A robot vacuum's station sucks dust into a bag behind a removable front panel, and this part seals the panel against the station's shell. The shell's flat face has a window 296 × 164 mm with 4 mm corners; all positions are from its edge. On the panel a rib 1.4 mm wide runs round the window, its middle 3.5 mm outside the edge, and stops 2 mm short of the shell when the panel is home. Magnets sunk in the shell begin 8.4 mm outside the window's two sides and must stay bare. The seats of the panel's own magnets meet the shell there, from 7.1 mm outside the window, and two pegs place the panel to within 0.2 mm. The panel comes off whenever the bag is changed, the room behind it is under suction from an 800 W blower, and 50,000 seals are needed a year.

The seal has to fill a 2 mm gap under light magnet force, again and again. Closed-cell foam does this: air does not pass through it, and a narrow rib sinks in easily. I take it 3 mm thick, so the rib squeezes it by a third.

The opening is 297 × 165 mm, which keeps the foam 0.5 mm back from the window's edge, where the bag passes. The band is 6 mm wide and centred on the rib. That leaves 2.3 mm on each side of the rib. Its outer edge lies 6.5 mm outside the window, 1.9 mm short of the shell's magnets but only 0.6 mm short of the panel's magnet seats. Foam caught under a seat would hold the panel off the shell. The pegs' play takes 0.2 mm of that room, so the gasket may sit only 0.4 mm off sideways. It must therefore be glued to the shell round a plug that stands in the window and fills the gasket's opening.

It is cut in one piece on a steel-rule die. Strips would waste less sheet, but each corner joint could leak.

The part in CadQuery (millimetres):

```python
"""Panel gasket. The origin is the middle of the window, on the shell's face."""

import cadquery as cq

WINDOW_HALF, WINDOW_Z = 148, (272, 436)


def frame(width, height, band, r=2):
    """A gasket's outline round an opening."""
    opening = cq.Sketch().rect(width, height).vertices().fillet(r).reset()
    return (
        cq.Sketch()
        .rect(width + 2 * band, height + 2 * band)
        .vertices()
        .fillet(r + band)
        .reset()
        .face(opening, mode="s")
    )


sketch = frame(2 * WINDOW_HALF + 1, WINDOW_Z[1] - WINDOW_Z[0] + 1, 6, 4)
thickness = 3

result = cq.Workplane("XY").placeSketch(sketch).extrude(thickness)
```
